It joins the last gear of a robot arm to a force sensor and clamps the output bearing. Heights count from the gear cup's face.
- Cup: boss 23 mm across; six M4 screws on a 17 mm circle rise 4.1 mm, round a 10.97 mm spigot, 1.5 mm high.
- Bearing: outer race 51 mm across, top at −3.5 mm, up to 0.12 mm narrow. It must be clamped. A fixed nut inside, 44.8 mm across, ends at −0.5 mm.
- Bearing ring: 60.5 mm across, bore 50.99 mm, top at −0.2 mm, twelve M2.5 threads on a 56 mm circle, first at 15°.
- Sensor: 12 mm centring recess, 2 mm deep; four M2.5 screws on a 31.5 mm circle at 45°, reaching 3.5 mm in; a hole for a 3 mm dowel at 202.5° on that circle.
- A plug 4.8 mm across passes the centre.
- Peak torque 35 N m. The part is in view.
- 40 a year.

Three things meet here within a few millimetres of height. I turn the piece from 7075, for its short threads, and anodise it black.

A 50.97 mm spigot reaches down to the race. The flange stays 0.2 mm off the bearing ring, so even a race 0.12 mm narrow is clamped. Inside, a 46.7 mm bore clears the fixed nut.

The 4.5 mm web takes the M4 and M2.5 threads right through. A recess of 11 mm fits over the cup's spigot, and an 11.97 mm pilot, 1.5 mm high, centres the sensor. Its 7 mm bore lets the plug pass.

The sensor's screws, at 2 kN each, hold 0.15 × 4 × 2 × 15.75 = 19 N m by friction. At 35 N m the dowel takes the other 16, about 1.0 kN, or 1,000 / (3 × 4.5) = 74 MPa on its hole. That hole is reamed with the mill's zero taken from the pilot, so pilot and dowel fit the sensor together.

The model, in CadQuery:

```python
"""Tool adapter. z = 0 lies 18.5 below the gear cup's face; the sensor is above."""

import cadquery as cq

FIT = 0.03  # comes off the diameter of a pilot or a bonded shaft
PIN_PRESS = 0.02
CUP, BOSS_PCD, CUP_M = 18.5, 17, 4
CUP_BORE = 11  # bore of the cup's boss
ROLLERS_BORE, ROLLERS_OD = 40, 51
TUBE = 7
RING_OD, RING_PCD, RING_CLEAR = 60.5, 56, 2.9
RING_SCREWS = (12, 15)  # count and start angle
HUB = 4.5
NUT = 3
SENSOR_PCD, SENSOR_SCREW = 31.5, 2.5
SENSOR_PILOT, SENSOR_PILOT_HIGH = 12, 1.5
SENSOR_PIN_D, SENSOR_PIN_ANGLE = 3, 22.5
EASE = 0.3
MOUTH = 0.8  # eases the bore's upper edge

top = CUP + HUB
nut = CUP - 0.5 - NUT
tip = top + SENSOR_PILOT_HIGH
spigot = (ROLLERS_OD - FIT) / 2
inside = (ROLLERS_BORE + ROLLERS_OD) / 4 + 0.6
outside = RING_OD / 2
bore, pilot = TUBE / 2, (SENSOR_PILOT - FIT) / 2
count, start = RING_SCREWS

# The spigot clamps the outer race, and the flange stays clear
adapter = (
    cq.Workplane("XZ")
    .polyline([
        (CUP_BORE / 2, CUP + EASE), (CUP_BORE / 2 + EASE, CUP),
        (inside, CUP), (inside, nut),
        (spigot - EASE, nut), (spigot, nut + EASE),
        (spigot, CUP), (outside, CUP),
        (outside, top - EASE), (outside - EASE, top),
        (pilot, top),
        (pilot, tip - EASE), (pilot - EASE, tip),
        (bore + MOUTH, tip), (bore, tip - MOUTH),
        (bore, CUP + 2), (CUP_BORE / 2, CUP + 2),
    ])
    .close()
    .revolve(360, (0, 0, 0), (0, 1, 0))
)

# Screws to the bearing ring, the cup and the sensor
adapter = (
    adapter.copyWorkplane(cq.Workplane("XY", origin=(0, 0, top)))
    .polarArray(RING_PCD / 2, start, 360, count).hole(RING_CLEAR, HUB)
    .polarArray(BOSS_PCD / 2, 0, 360, 6).hole(CUP_M, HUB)
    .polarArray(SENSOR_PCD / 2, 45, 360, 4).hole(SENSOR_SCREW, HUB)
    # The pilot centres the sensor, and one dowel clocks it; the sensor stands half a turn round
    .polarArray(SENSOR_PCD / 2, 180 + SENSOR_PIN_ANGLE, 360, 1).hole(SENSOR_PIN_D - PIN_PRESS, HUB)
)

result = adapter
```
